Please draw the grille that fills the straight part of a model submersible's side, between hull and deck. It hides the structure behind it but must let water in and air out as the boat dives.

x runs from the nose, z from the keel. The opening runs from the bow tray's end at x 152 to a post at x 341. The ABS deck frame's outer face, 70.2 mm from the centreline, is there to bond to from z 140.5 up to the deck's rim at z 145. The rim itself is 72 mm out, and nothing may stand proud of it. The bow tray's cheek beside the panel ends at z 102.

It should look like fine mesh at 1:10. There is no load beyond handling. Two per boat, ten a year.

The side is straight here, so a flat sheet does. I use 1.5 mm ABS: it sits 0.3 inside the rim, and it solvent-bonds to the ABS frame. A laser cuts outline and holes in one go.

The panel is 189 x 43, which fills the opening and lines up with the cheek. Real wire mesh would need a border; holes in the sheet leave one. There are eight staggered rows of 2.2 mm holes at 5 mm pitch, 284 in all. They open 284 x 3.8 = 1,080 mm², 13% of the face, and leave 2.8 mm of plastic between neighbours.

The top row ends 7.6 mm below the upper edge. The frame covers only the top 4.5 mm, so no hole is blocked by it or filled with cement. At the ends about 6 mm stays plain.

CAD program (FreeCAD, mm):

```python
"""Fore panel, drawn flat: x runs along it from its middle, y up from its lower edge (the boat's z 102), z outward from the face that lies on the frame."""

from math import pi, sin
import FreeCAD as App
import Part
from FreeCAD import Vector

SEAM_Z = 145
TRAY_END = 152
PANEL_Z = 102
PANEL_T = 1.5
POST_X = 341
MESH_HOLE, MESH_PITCH, MESH_ROWS = 2.2, 5, 8  # the fine mesh as laser-cut holes


def mesh_holes(length):
    """The staggered holes of a side panel, from the middle of its lower edge."""
    count = int(length // MESH_PITCH) - 1
    rows = [(count - row % 2, 4 + row * MESH_PITCH * sin(pi / 3)) for row in range(MESH_ROWS)]
    return [((k - (n - 1) / 2) * MESH_PITCH, up) for n, up in rows for k in range(n)]


length = POST_X - TRAY_END
panel = Part.makeBox(length, SEAM_Z - PANEL_Z, PANEL_T, Vector(-length / 2, 0, 0))
holes = [Part.makeCylinder(MESH_HOLE / 2, PANEL_T + 2, Vector(x, y, -1)) for x, y in mesh_holes(length)]
panel = panel.cut(Part.makeCompound(holes))

result = panel
Part.show(result)
```
